Inside the air duct of a PCR cabinet, a bare 254 nm tube lies close to mains sockets and air slots. Design the partition that hides it from both. x runs right from mid-width, y back from the chamber's rear wall, z up from the bench.

The 16 mm tube lies at y 38.5, z 109, from x 24 to 312. Sockets and wires need the space forward of y 25. The tube's window starts at x 11, and its connector ends at x 3. Duct inside: floor z 13.5, top 125.5, end x 367, back y 49.5, sloping forward above z 94. A tray with its top at z 55 runs to x 248. Beyond it, slots at z 41 to 69 and a hole in the duct's top, forward of y 25, admit 13.6 m³/h, which must reach the tube over a weir at z 38. It carries only its own weight, at 5 to 40 °C. We build 600 a year.

One angle does both jobs. Its long leg stands at y 25 to 26.5, just behind the wiring, and runs from x 6 to the duct's end. Its short leg turns back at x 6 to 7.5, between the connector and the tube's window, and is cut to the duct's sloping back.

Up to x 248 the screen stands on the tray. Beyond that it reaches down to z 38, level with the weir, and air passes beneath. The opening is 119 x 24.5 mm, so 13.6 m³/h flows at 13.6 / 3600 / 0.0029 = 1.3 m/s. The flattest straight ray under this edge strikes the duct's floor about 19 mm behind the wall, so none reaches the slots.

It carries nothing, so 1.5 mm 5052 is enough. It is laser cut, folded once, stitch welded into the duct and powder coated with it. The seams are then sealed.

The part in FreeCAD (millimetres):

```python
"""Lamp screen. Stands between the tube and the sockets, and runs on as the light trap behind the right-hand vents"""

import math
import FreeCAD as App
import Part
from FreeCAD import Vector

HALF = 737 / 2
SS = 1.2
AL = 1.5
BACK_DEPTH = 32
DUCT_Z, DUCT_TOP, DUCT_DEPTH, SHOULDER_LEAN = 12, 127, 51, 30
SHOULDER_Z = DUCT_TOP - (DUCT_DEPTH - BACK_DEPTH) / math.tan(math.radians(SHOULDER_LEAN))
SILL_Z = 38
BAY_X, TRAY_Z, SCREEN_X, SCREEN_Y = 245, 53.5, 6, 25


def rounded(corners, radii):
    """Flat face with each corner rounded to its radius, or left sharp at 0."""
    starts, ends, arcs = [], [], []
    for k, (p, radius) in enumerate(zip(corners, radii)):
        a = (corners[k - 1] - p).normalize()
        b = (corners[(k + 1) % len(corners)] - p).normalize()
        half = a.getAngle(b) / 2
        starts.append(p + a * (radius / math.tan(half)))
        ends.append(p + b * (radius / math.tan(half)))
        middle = p + (a + b).normalize() * (radius / math.sin(half) - radius)
        arcs.append(Part.Arc(starts[k], middle, ends[k]).toShape() if radius else None)
    edges = []
    for k, arc in enumerate(arcs):
        edges.append(Part.LineSegment(ends[k - 1], starts[k]).toShape())
        if arc:
            edges.append(arc)
    return Part.Face(Part.Wire(edges))


def bent(points, t):
    """Section of bent sheet: one face follows the points, and the metal lies to their right."""
    near = [Vector(p) for p in points]
    sides = [(b - a).cross(Vector(0, 0, 1)).normalize() for a, b in zip(near, near[1:])]
    far = [p + (a + b) * (t / (1 + a.dot(b))) for p, a, b in zip(near, sides[:1] + sides, sides + sides[-1:])]
    turns = [a.cross(b).z for a, b in zip(sides, sides[1:])]
    near_radii = [0] + [2 * t if turn < 0 else t for turn in turns] + [0]
    far_radii = [0] + [t if turn < 0 else 2 * t for turn in turns] + [0]
    return rounded(far + near[::-1], far_radii + near_radii[::-1])


def duct_room():
    """The inside of the duct, to which its partitions are cut."""
    x = -(HALF - AL)
    top_y = BACK_DEPTH - AL * math.tan(math.radians(90 - SHOULDER_LEAN) / 2)
    shoulder_z = SHOULDER_Z - AL * math.tan(math.radians(SHOULDER_LEAN) / 2)
    corners = [
        Vector(x, SS + AL, DUCT_Z + AL),
        Vector(x, DUCT_DEPTH - AL, DUCT_Z + AL),
        Vector(x, DUCT_DEPTH - AL, shoulder_z),
        Vector(x, top_y, DUCT_TOP - AL),
        Vector(x, SS + AL, DUCT_TOP - AL),
    ]
    return rounded(corners, [AL] * len(corners)).extrude(Vector(2 * (HALF - AL), 0, 0))


section = bent([
    (SCREEN_X + AL, DUCT_DEPTH, SILL_Z),
    (SCREEN_X + AL, SCREEN_Y + AL, SILL_Z),
    (HALF, SCREEN_Y + AL, SILL_Z),
], AL)
screen = section.extrude(Vector(0, 0, DUCT_TOP - SILL_Z))
screen = screen.common(duct_room())
screen = screen.cut(Part.makeBox(2 * (BAY_X + 2 * AL), 2 * DUCT_DEPTH, TRAY_Z,
                                 Vector(-(BAY_X + 2 * AL), -DUCT_DEPTH, AL)))  # here it stands on the tray

result = screen
Part.show(result)
```
